Positions are x from the centreline, y astern of midships, z above the keel, in mm. This body floats a 4.5 kg pool robot level in chlorinated water and sun, and carries a deck at z 96, screwed down at (±190, -110), (±194, -28) and (±187, 246), and at z 134 at x ±96, y -168, -50, 90 and 245; a 220 wide drawer that leaves forward on flanges 243.6 wide with undersides at z 123.7; thrusters under z 65 at (±158, 222); a dry box at z 151.5 on x ±49, y -92, 61 and 224.5; 38 mm rollers on 5 mm pins at (±215, -181.5), z 56.5 to 70.7, which take 120 N; leg guides under z 8.5 at x ±125, y -148 and 55, whose 5 mm legs reach up to z 55.3; a motor's 13 mm nose at x 124.6, y -87.4, z 107; spring ejectors at (±101, 153.5); electrodes at x -62, y 169 and 207; and a latch stem 16 by 3.6 at (0, -170), pulled forward with 70 N, under a release button on posts at (±17.5, -159.5), z 171.3, and a spring at (0, -159.5). The 20,000 a year must fit within 600 by 520.

The drawer, motor and latch all depend on the spacing of the two sides, so I make both floats and the bridge between them as one ASA injection moulding; 20,000 a year pays for the large tool. ABS would turn brittle in the sun; ASA withstands it, and moulds and bonds much alike. Walls are 2.8 mm, but about 2.3 at the bridge's sides, the screw wells and the thruster leads' tubes, and 1.5 at the bulkhead's top. Each float is open at the top for its core, with a ledge on which a lid is bonded.

A bulkhead at y -128 leaves the forepeaks open to the water through 10 mm holes, which keeps the boat level. Screws for thrusters and leg guides go into blind bosses, so the floats stay tight.

The tunnel is 245 wide at its roof, 0.7 more than the flanges on each side. They ride on lips that begin with ramps. Windows in the bridge above the lips let the mould form them without slides. Slides form only the rollers' windows and the motor's seat. The windows spare the rollers' bosses, which the floats' cores form up to z 56.3. Cut down with the windows' sills to z 55.4, the bosses would let the rollers sink 1.1 mm and clear the sills by 0.1 mm at most; at their full height they keep the rollers at least 0.7 mm clear.

The latch stem runs in a guide about 10 mm high. Its shoulders bear on some 7 mm of width, so 70 N makes 1 MPa on average, and several times that at the foot, where the pull acts.

The model, in CadQuery:

```python
"""Hull, one moulding in ASA, which withstands the sun."""

import math
import cadquery as cq

WALL, HULL_WALL, DRAFT, FINE_DRAFT = 2.5, 2.8, 1.0, 0.6
SEAM_Z = 96                                   # deck meets hull
HALF_WIDTH, CORNER_Y, BOW_SWEEP, NOSE_R = 225, -192, 20.7, 126
BOW_SLOPE = math.tan(math.radians(BOW_SWEEP))
NOSE_Y = CORNER_Y - HALF_WIDTH * BOW_SLOPE
STERN_Y, STERN_R = 269, 900
FLANK = [(HALF_WIDTH, CORNER_Y, 3), (HALF_WIDTH + 1, -18, 8), (164, 72, 72), (181, 137, 12), (202.5, 142, 3), (200, 259, 4)]
BARREL_X, BARREL_Z, BARREL_R, BARREL_Y, BARREL_TOE = 158, 83, 46, 140, 1.3
RELEASE_Y = -159.5
RELEASE_STOP_Z = 171
RELEASE_TRAVEL = 4
KEY_POST_X, KEY_POST_D, KEY_LIFT = 17.5, 5.6, 0.3           # the release button rides on two posts, whose screws keep it while the deck is off
MOUTH_X, FLOAT_NOSE_X, FLOAT_HEEL_Y = 124, 206, -159.5
BILGE = [(127, 0), (207, 7.5), (210, 22), (226, 60)]
KNUCKLE_Z, KNUCKLE_LEAN = 14.5, 14
RUN_Y, POD_Y, POD_Z = 156, 183, 65                        # the keel ends ahead of the thruster
BULKHEAD_Y, BULKHEAD_T, FLOOD_HOLE, FLOOD_D = -128, 1.5, (162, -158), 10
LID_T = 2.2
LID_LIP = 1.2
TUNNEL_X, TUNNEL_Z, BRIDGE_Y, BEAM_Y = 122.5, 127, -177, -151
BRIDGE_Z = TUNNEL_Z + HULL_WALL
LIP_X, LIP_Z, LIP_RUN = 116, 123.5, 12
LIPS = [(-172, -112, 5), (-66, -26, 3.5), (10, 50, 3.5), (84, 124, 3.5)]   # from, to, and the drop of the ramp that leads onto each
ROLLER_X = 215
ROLLER_Y = -181.5
ROLLER_Z = 56.5
ROLLER_D = 38
ROLLER_H = 13
ROLLER_PIN = 5
ROLLER_PIN_Z = 48
ROLLER_BOSS = 10
WELLS = [(190, -110), (194, -28), (187, 246)]             # deck screws through the floats
CUPS = [(96, -168), (96, -50), (96, 90), (96, 245)]       # deck screws through the bridge
CUP_Z, DRAIN_Y, DRAIN_D = 134, 20, 6                      # the drain takes the place of the sprue
BAR_X = 125
BARS_Y = (-148, 55)
BAR_TRAVEL = 28
GUIDE_Z = 5
GUIDE_H = 20
GUIDE_SCREW_X = 142
GUIDE_T = 3.5
FOOT_H = 3.5
POT_X, POT_Y, POT_Z, POT_W, ELECTRODE_PITCH = -62, 188, 121.8, 12, 38   # the electrodes' heads and terminals are potted in a trough of the bridge
CABLE_FORKS, LANYARD_HOLE = [(80, -110), (80, 30)], (12, 261)
PILOT = 2.3
CLEAR = 3.4
BOSS = 6.2
THRUSTER_X = BARREL_X
THRUSTER_Y = 222
TAB_SCREW_X = 11
TAB_SCREW_Y = 30
LEAD_Y = 9.5
BASKET_END = 152
PADDLE_Y = -118
PADDLE_Z = 86
MODULE = 2
WHEEL_TEETH = 24
PINION_TEETH = 13
PINION_Z = 107
CENTRES = MODULE * (WHEEL_TEETH + PINION_TEETH) / 2 + 0.15
MESH_ANGLE = math.degrees(math.asin((PINION_Z - PADDLE_Z) / CENTRES))
PINION_Y = PADDLE_Y + CENTRES * math.cos(math.radians(MESH_ANGLE))
CAN_X = 124.6
CAN_NOSE = 13
EJECTOR_X = 101
EJECTOR_Y = BASKET_END + 1.5
EJECTOR_Z = 115
POP = 15
EJECTOR_SPRING_L = 24
EJECTOR_EAR = 11.5
STEM_Y = -170
STEM_T = 3.6
STEM_HALF = 8
HOOK_HALF = 4
LATCH_Z = RELEASE_STOP_Z - 1.5
BOX_TOP = 154
POST_X = 49
POSTS_Y = (-92, 61, 224.5)
PLUG_WAY = 12
tan = lambda degrees: math.tan(math.radians(degrees))
bow_y = lambda x: NOSE_Y + abs(x) * BOW_SLOPE
both_sides = lambda spots: [(side * x, y) for side in (1, -1) for x, y in spots]
LEVEL = cq.Plane.XY()
ACROSS = cq.Plane.YZ()                                     # sketches in (y, z), drawn out along x
ALONG = cq.Plane.XZ()                                      # sketches in (x, z), drawn out along -y


def outline(corners, inset=0.0, height=0.0, plane=LEVEL):
    """The edges of a closed line through corners (u, v) or (u, v, radius), moved in by inset."""
    spots = [cq.Vector(c[0], c[1]) for c in corners]
    hand = math.copysign(1, sum(a.cross(b).z for a, b in zip(spots, spots[1:] + spots[:1])))
    bends = []
    for k, corner in enumerate(corners):
        a, b = (spots[k] - spots[k - 1]).normalized(), (spots[(k + 1) % len(spots)] - spots[k]).normalized()
        tip = spots[k] + cq.Vector(-a.y - b.y, a.x + b.x) * (hand * inset / (1 + a.dot(b)))
        turn = math.atan2(a.cross(b).z, a.dot(b))
        r = max(corner[2] - inset * math.copysign(1, turn * hand), 0.3) if len(corner) > 2 and corner[2] else 0
        run = r * math.tan(abs(turn) / 2)
        bends.append((tip - a * run, tip + (b - a).normalized() * (r / math.cos(turn / 2) - r), tip + b * run) if r else (tip,))
    bends, edges = [[plane.toWorldCoords((p.x, p.y, height)) for p in bend] for bend in bends], []
    for bend, after in zip(bends, bends[1:] + bends[:1]):
        if len(bend) == 3:
            edges.append(cq.Edge.makeThreePointArc(*bend))
        if (after[0] - bend[-1]).Length > 1e-6:
            edges.append(cq.Edge.makeLine(bend[-1], after[0]))
    return edges


def flat(edges):
    return cq.Face.makeFromWires(cq.Wire.assembleEdges(edges))


def prism(corners, start, end, draft=0.0, inset=0.0, plane=LEVEL):
    """The outline drawn out from start to end along the plane's normal, narrowing by the draft on its way."""
    first = outline(corners, inset, start, plane)
    if not draft:
        return cq.Solid.extrudeLinear(flat(first), plane.zDir * (end - start))
    return skin(first, outline(corners, inset + abs(end - start) * tan(draft), end, plane))


def sector(arc):
    """The closed line along an arc and back by way of its centre."""
    centre = arc.arcCenter()
    return cq.Wire.assembleEdges([arc, cq.Edge.makeLine(arc.endPoint(), centre), cq.Edge.makeLine(centre, arc.startPoint())])


def round_corner(a, b):
    """The curved face between two arcs."""
    middle = cq.Vertex.makeVertex(*((a.positionAt(0.5) + b.positionAt(0.5)) * 0.5).toTuple())
    wedge = cq.Solid.makeLoft([sector(a), sector(b)], True)
    return min(wedge.Faces(), key=lambda face: face.distance(middle))


def skin(lower, upper):
    """A solid of flats and cones between outlines that have the same corners."""
    faces = [flat(lower), flat(upper)]
    for a, b in zip(lower, upper):
        if a.geomType() == "LINE":
            corners = [a.startPoint(), a.endPoint(), b.endPoint(), b.startPoint()]
            faces.append(cq.Face.makeFromWires(cq.Wire.makePolygon(corners, close=True)))
        else:
            faces.append(round_corner(a, b))
    return cq.Solid.makeSolid(cq.Shell.makeShell(faces)).fix()


def peg(d, start, end, draft=0.0, at=(0, 0), plane=LEVEL):
    """A round pin or boss, d across at start."""
    base, way = plane.toWorldCoords((*at, start)), plane.zDir * math.copysign(1, end - start)
    length = abs(end - start)
    if draft:
        return cq.Solid.makeCone(d / 2, d / 2 - length * tan(draft), length, base, way)
    return cq.Solid.makeCylinder(d / 2, length, base, way)


def pilot(mouth, end, at=(0, 0)):
    """The cored hole for a thread-forming screw 2.9."""
    return peg(PILOT, mouth, end, FINE_DRAFT, at)


def rect(w, h, r=0.0, at=(0, 0)):
    return [(at[0] + i * w / 2, at[1] + j * h / 2, r) for i, j in ((1, -1), (1, 1), (-1, 1), (-1, -1))]


def block(x0, x1, y0, y1, z0, z1):
    return cq.Solid.makeBox(abs(x1 - x0), abs(y1 - y0), abs(z1 - z0), cq.Vector(min(x0, x1), min(y0, y1), min(z0, z1)))


def symmetric(half):
    """The corners of the right half, then their mirror images on the way back."""
    return list(half) + [(-c[0], *c[1:]) for c in reversed(half) if c[0]]


def paired(*solids):
    return [*solids, *(s.mirror("YZ") for s in solids)]


def group(solids):
    """Several solids on one workplane, to be joined or cut together."""
    return cq.Workplane("XY").newObject(list(solids))


def behind(plane, inset=0.0):
    """All that lies behind the plane, by inset or more."""
    return prism(rect(2000, 2000), -inset, -1000, plane=plane)


PLAN = symmetric([(0, NOSE_Y, NOSE_R), *FLANK, (0, STERN_Y, STERN_R)])
BARREL_PLANE = cq.Plane((BARREL_X, BARREL_Y, BARREL_Z), xDir=(1, tan(BARREL_TOE), 0), normal=(tan(BARREL_TOE), -1, 0))


def barrel(inset):
    return peg(2 * (BARREL_R - inset), -200, 60, plane=BARREL_PLANE)


FLOAT_PLAN = [(MOUTH_X, FLOAT_HEEL_Y, 2), (FLOAT_NOSE_X, bow_y(FLOAT_NOSE_X), 4), *FLANK, (MOUTH_X, STERN_Y - 10 * MOUTH_X / FLANK[-1][0], 2)]
LID_Z = SEAM_Z - LID_T
LEAD_TUBE = (THRUSTER_X, THRUSTER_Y - LEAD_Y)
TAB_SCREWS = [(THRUSTER_X + i * TAB_SCREW_X, THRUSTER_Y + j * TAB_SCREW_Y) for i in (1, -1) for j in (1, -1)]
EJECTOR_SCREWS = [(EJECTOR_X + i * EJECTOR_EAR, BASKET_END + 20) for i in (1, -1)]
ELECTRODES = [(POT_X, POT_Y + i * ELECTRODE_PITCH / 2) for i in (-1, 1)]
POT_PLAN = rect(POT_W, ELECTRODE_PITCH + POT_W, POT_W / 2 - 0.5, (POT_X, POT_Y))
GUIDE_SEAT_Z = GUIDE_Z + GUIDE_T
BAR_GROOVE_Z = FOOT_H + GUIDE_H + BAR_TRAVEL
BAR_GROOVE_W = 0.8
BAR_L = BAR_GROOVE_Z + BAR_GROOVE_W + 1.5
POST_Z = BOX_TOP - WALL


def float_body(inset):
    """The port float as one solid; with an inset, the room inside it."""
    heel = cq.Vector(MOUTH_X, FLOAT_HEEL_Y + 1.6, KNUCKLE_Z)
    nose = cq.Vector(FLOAT_NOSE_X, bow_y(FLOAT_NOSE_X) + 1.5, KNUCKLE_Z + 7.5)
    down = cq.Vector(heel.y - nose.y, nose.x - heel.x, 0).normalized() * tan(KNUCKLE_LEAN) - cq.Vector(0, 0, 1)
    under_shoulder = prism([(BARREL_X + 12.5, -12), (240, -12), (240, BARREL_Z - 6), (BARREL_X + 14, BARREL_Z - 6)], -290, -85, 0, -inset, ALONG)
    body = (
        cq.Workplane(obj=prism(FLOAT_PLAN, SEAM_Z + inset, -5, DRAFT, inset - inset * tan(DRAFT)))
        .intersect(prism([(100, 0), BILGE[0], *((x, z, 4) for x, z in BILGE[1:]), (228, 120), (100, 120)], -300, 300, 0, inset, ALONG))
        .intersect(prism([(-260, -12), (RUN_Y - 12, -12), (POD_Y, POD_Z, 8), (300, POD_Z), (300, 120), (-260, 120)], 100, 240, 0, inset, ACROSS))
        .intersect(behind(cq.Plane(heel, normal=down.cross(nose - heel)), inset))
        .cut(group([under_shoulder.cut(barrel(inset))]))
    )
    # Screw wells, the thruster lead's tube and the pockets of the bar guides
    return (
        body.cut(group(peg(9 + 1.6 * inset, LID_Z - WALL + 1.2 * inset, -5, -DRAFT, at) for at in WELLS))
        .cut(peg(PLUG_WAY + 1.6 * inset, SEAM_Z + 5, POD_Z - 5, -DRAFT, LEAD_TUBE))
        .cut(group(prism(rect(40, 12, 2, (GUIDE_SCREW_X - 14, y)), GUIDE_SEAT_Z + inset, -5, -DRAFT, -inset - 0.2) for y in BARS_Y))
        .cut(group(prism(rect(30, 10.4, 5.1, (BAR_X - 9.8, y)), GUIDE_Z + BAR_L + inset, 0, -FINE_DRAFT, -inset - 0.1) for y in BARS_Y))
        .solids()
    )


TUNNEL = symmetric([(TUNNEL_X + 0.4, SEAM_Z - 4), (TUNNEL_X, TUNNEL_Z, 1)])
STEM_SLOT = symmetric([(STEM_HALF + 0.3, STEM_Y + STEM_T / 2 + 0.15), (STEM_HALF + 0.3, STEM_Y - STEM_T / 2 - 0.15), (HOOK_HALF + 0.4, STEM_Y - STEM_T / 2 - 0.15), (HOOK_HALF + 0.4, BRIDGE_Y - 3)])
CAN_PLANE = cq.Plane((CAN_X, PINION_Y, PINION_Z), xDir=(0, 1, 0), normal=(1, 0, 0))


def under_lip(start, end, drop, lower=0.0):
    """What lies under a lip's top, which begins with a ramp."""
    top = [(start - 2, LIP_Z - drop), (start, LIP_Z - drop), (start + LIP_RUN, LIP_Z), (end + 2, LIP_Z), (end + 2, 110), (start - 2, 110)]
    return prism([(y, z - lower) for y, z in top], LIP_X - 4, TUNNEL_X + 4, plane=ACROSS)


def lip(start, end, drop):
    return under_lip(start, end, drop).intersect(block(LIP_X, TUNNEL_X + 1, start, end, 110, LIP_Z)).cut(under_lip(start, end, drop, WALL))


def lip_windows():
    """Openings in the bridge through which the drawer's lips are moulded; they drain it too."""
    def window(start, end, drop):
        rims = [outline([(LIP_X - grow, start - grow), (TUNNEL_X + out, start - grow), (TUNNEL_X + out, end + grow), (LIP_X - grow, end + grow)], height=z)
                for z, grow, out in ((LIP_Z - 6, 0.2, 0.25), (BRIDGE_Z + 3, 1.1, 0.5))]
        return skin(*rims).cut(under_lip(start, end, drop))
    return paired(*(window(*span) for span in LIPS))


def roller_window():
    mouth = prism(rect(ROLLER_D + 1.4, ROLLER_H + 4, 1, (ROLLER_Y, ROLLER_Z + ROLLER_H / 2 + 1)), ROLLER_X - ROLLER_D, 270, -FINE_DRAFT, 0.3, ACROSS)
    # It spares the boss, which bears the roller clear of the sill
    sweep = prism(rect(160, ROLLER_D + 3, ROLLER_D / 2 + 1.5, (ROLLER_X + 79.2 - ROLLER_D / 2, ROLLER_Y)), 40, 90)
    return mouth.intersect(sweep).cut(peg(ROLLER_BOSS + 1, ROLLER_Z, ROLLER_PIN_Z, at=(ROLLER_X, ROLLER_Y)))


def can_seat():
    """Spot face and pilot hole for the paddle motor's can."""
    return [prism(rect(22, 21), 0, 140, plane=CAN_PLANE), peg(CAN_NOSE + 0.15, -3, 0, plane=CAN_PLANE)]


def pot_room(inset=0.0):
    """The trough for the electrodes; with a negative inset, what it takes up under the bridge."""
    return prism(POT_PLAN, POT_Z + inset, BRIDGE_Z - (1 if inset else 0), -3, inset)


COLLAR_D = 8.6
COLLAR_T = 2
TROUGH_L = POP + COLLAR_T + EJECTOR_SPRING_L

# The bulkhead, and blind bosses that keep the float tight
inside = [prism(rect(2 * HALF_WIDTH + 10, BULKHEAD_T, at=(0, BULKHEAD_Y)), LID_Z, 0, -FINE_DRAFT), peg(ROLLER_BOSS, ROLLER_Z - 0.2, 0, -FINE_DRAFT, (ROLLER_X, ROLLER_Y))]
inside += [peg(BOSS, POD_Z + 10.5, POD_Z, -DRAFT, at) for at in TAB_SCREWS]
inside += [peg(BOSS, GUIDE_SEAT_Z + 10.5, GUIDE_SEAT_Z, -DRAFT, (GUIDE_SCREW_X, y)) for y in BARS_Y]
room = float_body(HULL_WALL).cut(group(inside))

port = float_body(0).cut(room).cut(group([prism(FLOAT_PLAN, LID_Z, SEAM_Z + 5, 0, LID_LIP), roller_window()]))
# The roller pin's seat, with a hole under it for a drift
port = port.cut(group([
    peg(ROLLER_PIN + 0.3, ROLLER_Z, ROLLER_PIN_Z, FINE_DRAFT, (ROLLER_X, ROLLER_Y)),
    peg(3, ROLLER_PIN_Z, ROLLER_PIN_Z - WALL, at=(ROLLER_X, ROLLER_Y)),
    peg(ROLLER_BOSS - 2 * WALL, ROLLER_PIN_Z - WALL, 25, -FINE_DRAFT, (ROLLER_X, ROLLER_Y)),
]))
port = port.cut(group([
    peg(FLOOD_D, 0, 20, at=FLOOD_HOLE),
    *(peg(CLEAR, LID_Z - 5, LID_Z, at=at) for at in WELLS),
    *(pilot(POD_Z, POD_Z + 8.5, at) for at in TAB_SCREWS),
    *(pilot(GUIDE_SEAT_Z, GUIDE_SEAT_Z + 8.5, (GUIDE_SCREW_X, y)) for y in BARS_Y),
]))

# The bridge between the floats
bridge = (
    cq.Workplane(obj=prism(symmetric([(MOUTH_X + LID_LIP - 0.05, SEAM_Z - 4), (MOUTH_X + 0.75, BRIDGE_Z, 3)]), -STERN_Y, -BRIDGE_Y + 5, plane=ALONG))
    .cut(prism(TUNNEL, -300, 300, plane=ALONG))
    .intersect(prism(PLAN, SEAM_Z - 5, 140, 1.5, 0.2))
    .intersect(prism([(FLOAT_HEEL_Y + 3.2, 80), (FLOAT_HEEL_Y + 3, SEAM_Z), (BRIDGE_Y - 0.6, SEAM_Z), (BRIDGE_Y + 0.3, 140), (300, 140), (300, SEAM_Z), (258, SEAM_Z), (257.8, 80)], -140, 140, plane=ACROSS))
)
# Lips for the drawer
bridge = bridge.union(group(paired(*(lip(*span) for span in LIPS)))).cut(group(lip_windows()))
# Cups for the deck's screws, posts for the dry box and the release spring, bosses, the latch's guide, cable forks and stiffeners
posts = both_sides([(POST_X, y) for y in POSTS_Y])
bridge = bridge.union(group([
    *(peg(12.6, CUP_Z, TUNNEL_Z + 1, -3, at) for at in both_sides(CUPS)),
    *(peg(BOSS, POST_Z, TUNNEL_Z + 1, -FINE_DRAFT, at) for at in posts),
    *(peg(BOSS, TUNNEL_Z + 10, TUNNEL_Z + 1, -DRAFT, at) for at in both_sides(EJECTOR_SCREWS)),
    peg(7.2, LATCH_Z - RELEASE_TRAVEL, TUNNEL_Z + 1, -FINE_DRAFT, (0, RELEASE_Y)),
    prism(rect(2 * STEM_HALF + 4.4, STEM_T + 4.4, 1, (0, STEM_Y)), BRIDGE_Z + 7, TUNNEL_Z + 1, -DRAFT),
    *(prism(rect(1.4, 8, at=(x + i * 5.5, y)), BRIDGE_Z + 7, TUNNEL_Z + 1, -DRAFT) for x, y in both_sides(CABLE_FORKS) for i in (1, -1)),
    *(prism(rect(1.3, 254, at=(i * 60, BEAM_Y + 127)), BRIDGE_Z + 6, TUNNEL_Z + 1, -DRAFT) for i in (1, -1)),
]))
# The release button's posts, the ribs that hold the ejectors down in their troughs, and the electrodes' trough
key_top = RELEASE_STOP_Z + KEY_LIFT
bridge = bridge.union(group([
    *paired(peg(KEY_POST_D, key_top, TUNNEL_Z + 1, -FINE_DRAFT, (KEY_POST_X, RELEASE_Y)),
            prism(rect(1.7, TROUGH_L - 1, at=(EJECTOR_X, EJECTOR_Y + WALL + TROUGH_L / 2)), TUNNEL_Z + 1, EJECTOR_Z + COLLAR_D / 2 + 0.35, DRAFT)),
    pot_room(-HULL_WALL),
]))
bridge = bridge.cut(group([
    *paired(pilot(key_top, key_top - 7.5, (KEY_POST_X, RELEASE_Y)), peg(3, key_top - 9.5, TUNNEL_Z, -FINE_DRAFT, (KEY_POST_X, RELEASE_Y))),
    pot_room(),
    *(peg(5.5, POT_Z - HULL_WALL, POT_Z, at=at) for at in ELECTRODES),
    peg(2, TUNNEL_Z, BRIDGE_Z, at=LANYARD_HOLE),
]))
# A beam behind the latch bears the release spring and the finger
reach = CUPS[0][0]
beam = prism(rect(2 * reach, 1.3, at=(0, BEAM_Y)), BRIDGE_Z + 18, TUNNEL_Z + 1, -FINE_DRAFT)
beam = beam.intersect(prism(symmetric([(reach + 1, TUNNEL_Z), (reach + 1, BRIDGE_Z + 4), (reach / 2, BRIDGE_Z + 18)]), 0, 200, plane=ALONG))
bridge = bridge.union(group([beam]))
bridge = bridge.cut(group([
    *(peg(8, CUP_Z - WALL, TUNNEL_Z, -3, at) for at in both_sides(CUPS)),
    *(pilot(POST_Z, POST_Z - 9, at) for at in posts),
    *(peg(3.2, POST_Z - 11, TUNNEL_Z, -FINE_DRAFT, at) for at in posts),
    *(pilot(TUNNEL_Z, TUNNEL_Z + 8.2, at) for at in both_sides(EJECTOR_SCREWS)),
    peg(3.8, LATCH_Z - RELEASE_TRAVEL - 2, TUNNEL_Z, -FINE_DRAFT, (0, RELEASE_Y)),
    prism(STEM_SLOT, TUNNEL_Z, BRIDGE_Z + 8, -FINE_DRAFT),
]))
bridge = bridge.cut(group([
    *(peg(CLEAR, TUNNEL_Z, CUP_Z, at=at) for at in both_sides(CUPS)),
    *can_seat(),
    peg(DRAIN_D, TUNNEL_Z, BRIDGE_Z, at=(0, DRAIN_Y)),
]))

port_float, starboard_float = paired(port.solids().val())
hull = cq.Workplane(obj=port_float).union(group([starboard_float, bridge.solids().val()]))

result = hull
```
